The fixed core of a quadcopter's outrunner motor holds its bearings and stator on the arm. With z = 0 at the arm's face, it is fastened from below by four M4 screws, evenly spaced on a 30 mm circle, that reach 6 mm into it. Two bearings, 6 x 13 x 5 mm, carry the shaft: the lower one's underside is at z = 3.5, and the upper one's top at z = 29.5, under the shaft's collar. A screw and washer below the lower bearing hold the shaft down. The stator has a 17 mm bore and sits from z = 12.5 to 26.5. The spinning bell starts at z = 9 and is 45.5 mm wide inside; three leads must leave beneath it. Propeller lift is 40 N, and peak torque 1 N m. Make 1,200 a year, for outdoor use.

Both bearings must share one axis, so I turn the piece from 7075-T6 bar and mill only the foot. The tube is 16.95 mm outside, which leaves 0.05 mm for adhesive in the stator. At 1 N m the bond sees 1000 / (8.5 x π x 17 x 14) = 0.16 MPa. A 19.5 mm shoulder sets the stator's height.

Inside, an 11.5 mm land parts the two 13 mm seats. Lift pulls the shaft up, and its retaining screw and washer push the lower bearing against this land, so the press fits alone do not have to hold the rotor. The wall round the upper bearing is about 2 mm.

The foot is 6.5 mm high. That gives the screws their 6 mm of thread and stays 2.5 mm below the bell. I cut it to four legs, 7.6 mm wide, with 11 mm radii where they meet. This saves weight and leaves gaps for the leads and for cooling air.

The part in OpenSCAD (millimetres):

```openscad
// Motor base.

$fn = 96;

BEARING_PRESS = 0.01;
MOTOR_PCD = 30;
FOOT_H = 6.5;
LEG_W = 7.6;
SCALLOP_R = 11;
TUBE_D = 17;
SHOULDER_D = 19.5;
TUBE_TOP = 29.5;
OD_686 = 13;  // bearing outside
W_686 = 5;    // bearing width
BEARING_Z = 3.5;
BEARING_LAND = 11.5;
STATOR_Z = 12.5;
GLUE_GAP = 0.05;
eps = 0.01;

TUBE_R = (TUBE_D - GLUE_GAP) / 2;
BASE_OUTSIDE = [
    [0, 0],
    [SHOULDER_D / 2, 0],
    [SHOULDER_D / 2, STATOR_Z],
    [TUBE_R, STATOR_Z],
    [TUBE_R, TUBE_TOP - 0.5],
    [TUBE_R - 0.5, TUBE_TOP],
    [0, TUBE_TOP]
];
SEAT_R = (OD_686 - BEARING_PRESS) / 2;
BASE_BORE = [
    [0, TUBE_TOP + eps],
    [SEAT_R + 0.3, TUBE_TOP + eps],
    [SEAT_R + 0.3, TUBE_TOP],
    [SEAT_R, TUBE_TOP - 0.3],
    [SEAT_R, TUBE_TOP - W_686],
    [BEARING_LAND / 2, TUBE_TOP - W_686],
    [BEARING_LAND / 2, BEARING_Z + W_686],
    [SEAT_R, BEARING_Z + W_686],
    [SEAT_R, 0.5],
    [SEAT_R + 0.5, 0],
    [SEAT_R + 0.5, -eps],
    [0, -eps]
];

// Four round-ended legs.
module foot_plan() {
    offset(r = -SCALLOP_R) offset(delta = SCALLOP_R)
        for (angle = [45, -45])
            rotate(angle)
                hull()
                    for (x = [-1, 1])
                        translate([x * MOTOR_PCD / 2, 0])
                            circle(d = LEG_W);
}

module motor_holes() {
    for (k = [0:3])
        rotate(45 + 90 * k)
            translate([MOTOR_PCD / 2, 0])
                circle(r = 2);  // tapped M4
}

module base() {
    difference() {
        union() {
            linear_extrude(height = FOOT_H)
                difference() {
                    foot_plan();
                    motor_holes();
                }
            rotate_extrude() polygon(BASE_OUTSIDE);
        }
        rotate_extrude() polygon(BASE_BORE);
    }
}

base();
```
